Each leg of a small quadcopter is a telescopic strut. This is its fixed cylinder.
- Datum: the lower end, height 0.
- The top 40 mm, from 37 to 77 mm, is bonded in a 12.3 mm socket.
- A bush, 9.44 mm outside and 10 mm long, with a 0.4 mm chamfer round its upper edge, is pressed into the lower end. It guides the plunger and stops its head.
- The head is 9 mm across and travels 15 mm upward. It carries two O-rings of 1.5 mm cord in grooves with a 6.7 mm floor; they damp the leg and need 15 to 20% squeeze.
- Plunger and rings enter from the top, followed by a spring of 8.4 mm outside diameter.
- A rubber foot with a 12.8 mm bore slides over the outside and stops on the lower end.
- Loads: 50 N along the leg and 25 N sideways, 64 mm below the socket.
- 48 a year, used in dust.

The rings decide the bore. At 9.2 mm the cord has (9.2 - 6.7) / 2 = 1.25 mm of room, a squeeze of 17%, and both the 9 mm head and the spring pass. Outside, 12 mm leaves a glue gap in the socket and running room in the foot.

That makes a 1.4 mm wall. The sideways load gives 25 x 64 = 1,600 N mm at the socket's mouth; over 111 mm³ that is 14 MPa, little for 6061 aluminium. I turn it from thick-walled tube, so that bore and bush seat share one axis.

The lower 10 mm opens to 9.4 mm, which gives the bush 0.04 mm of interference. The step above it is only 0.1 mm high and the bush's chamfer clears it, so it is no stop: a flat plate presses the bush flush with the lower end. At the top a slim cone, 1.2 mm long, leads the rings in without cutting them. The lower end stays a plain ring, since the foot lands on it.

CAD program (CadQuery, mm):

```python
"""Leg tube."""

import cadquery as cq

LEG_TUBE_D, LEG_TUBE_BORE, LEG_TUBE_TOP, LEG_TUBE_END = 12, 9.2, -64, -141
BUSH_L = 10
BUSH_SEAT_D = 9.4
LEG_TUBE_L = LEG_TUBE_TOP - LEG_TUBE_END
profile = [
    (BUSH_SEAT_D / 2 + 0.3, 0),
    (LEG_TUBE_D / 2 - 0.3, 0),
    (LEG_TUBE_D / 2, 0.3),
    (LEG_TUBE_D / 2, LEG_TUBE_L),
    (LEG_TUBE_BORE / 2 + 0.4, LEG_TUBE_L),
    (LEG_TUBE_BORE / 2, LEG_TUBE_L - 1.2),
    (LEG_TUBE_BORE / 2, BUSH_L + 0.3),
    (BUSH_SEAT_D / 2, BUSH_L),
    (BUSH_SEAT_D / 2, 0.3),
]

result = cq.Workplane("XZ").polyline(profile).close().revolve(360, (0, 0, 0), (0, 1, 0))
```
